A spring drum balances a robot's arm. Its springs push toward the front, and this part holds them in. It also carries the sleeve that guides the pull rod.

Datum: rod axis and the drum's front face.
- The drum has a 298 mm bore and four M12 threads at (±85, ±152).
- Two nested springs bear on the part from inside: one 270 mm outside diameter, the other 204 outside and 160 inside. Both must stay centred.
- The guide sleeve is pressed in from inside; its seat is 70.08 mm in diameter.
- Force: 36 kN in every cycle, 40 kN in a crash.
- Room: 38 mm ahead of the drum and a circle of 400 mm, since the drum swings.

Indoors, with splashes. 500 a year.

Four screws hold 40 kN, 10 kN each, while the springs press further in, so the plate bends like a lid. Across the middle, half the screw force less half the spring force leaves about 1.7 kN m. With 20 mm under the springs and the rod bore taken out, that is about 100 MPa, comfortable for S235.

The plate is therefore 25 mm thick with a ring-shaped seat 5 mm deep. The seat's outer wall, 272 mm, centres the large spring, and the 158 mm land inside it centres the small one. One cut serves both.

The outline is a rounded hexagon that just covers the drum and its screws. It is laser-cut; the four 13.5 mm holes are drilled first, and the blank is screwed down by them while the seat and the 70 mm guide bore are milled together. That keeps springs and rod on one axis.

The part in FreeCAD (millimetres):

```python
"""Drum front plate."""

import math
import FreeCAD as App
import Part
from FreeCAD import Vector

CLEAR = {3: 3.4, 4: 4.5, 5: 5.5, 6: 6.6, 8: 9, 10: 11, 12: 13.5, 16: 17.5, 24: 26}


def corners(width, height):
    return [(i * width / 2, j * height / 2) for i, j in ((-1, -1), (1, -1), (1, 1), (-1, 1))]


def contour(points):
    """A closed wire through corners (x, y, radius)."""
    turns = []
    for before, here, after in zip([points[-1], *points], points, [*points[1:], points[0]]):
        p = Vector(here[0], here[1], 0)
        u = (Vector(before[0], before[1], 0) - p).normalize()
        v = (Vector(after[0], after[1], 0) - p).normalize()
        r, half = here[2], u.getAngle(v) / 2
        reach = r / math.tan(half)
        turns.append((p + u * reach, p + (u + v).normalize() * (r / math.sin(half) - r), p + v * reach))
    edges = []
    for turn, following in zip(turns, [*turns[1:], turns[0]]):
        edges.append(Part.Arc(*turn).toShape())
        edges.append(Part.LineSegment(turn[-1], following[0]).toShape())
    return Part.Wire(edges)


TIE_SCREWS = corners(170, 304)
END_OUTLINE = [(-185, 0, 150), (-94, -166, 13), (94, -166, 13), (185, 0, 150), (94, 166, 13), (-94, 166, 13)]
FRONT_PLATE = 25
SPRING_SUNK = 5
GUIDE_D = 70
# 93 N/mm together, from 15 kN to 36 kN at full stroke
OUTER_SPRING = dict(outer=270, wire=28, coils=8, free=720)
INNER_SPRING = dict(outer=204, wire=22, coils=10.5, free=700)
SPRING_PILOT = INNER_SPRING["outer"] - 2 * INNER_SPRING["wire"] - 2
FRONT_TOP = FRONT_PLATE  # this side looks into the drum


def make_front_plate():
    plate = Part.Face(contour(END_OUTLINE)).extrude(Vector(0, 0, FRONT_PLATE))

    # spring seat
    floor = Vector(0, 0, FRONT_TOP - SPRING_SUNK)
    seat = Part.makeCylinder((OUTER_SPRING["outer"] + 2) / 2, SPRING_SUNK + 1, floor)
    pilot = Part.makeCylinder(SPRING_PILOT / 2, SPRING_SUNK + 1, floor)
    plate = plate.cut(seat.cut(pilot))

    # guide bore
    plate = plate.cut(Part.makeCylinder(GUIDE_D / 2, FRONT_PLATE + 1, Vector(0, 0, -0.5)))

    # to the drum
    for x, y in TIE_SCREWS:
        plate = plate.cut(Part.makeCylinder(CLEAR[12] / 2, FRONT_PLATE + 1, Vector(x, y, -0.5)))
    return plate


result = make_front_plate()
Part.show(result)
```
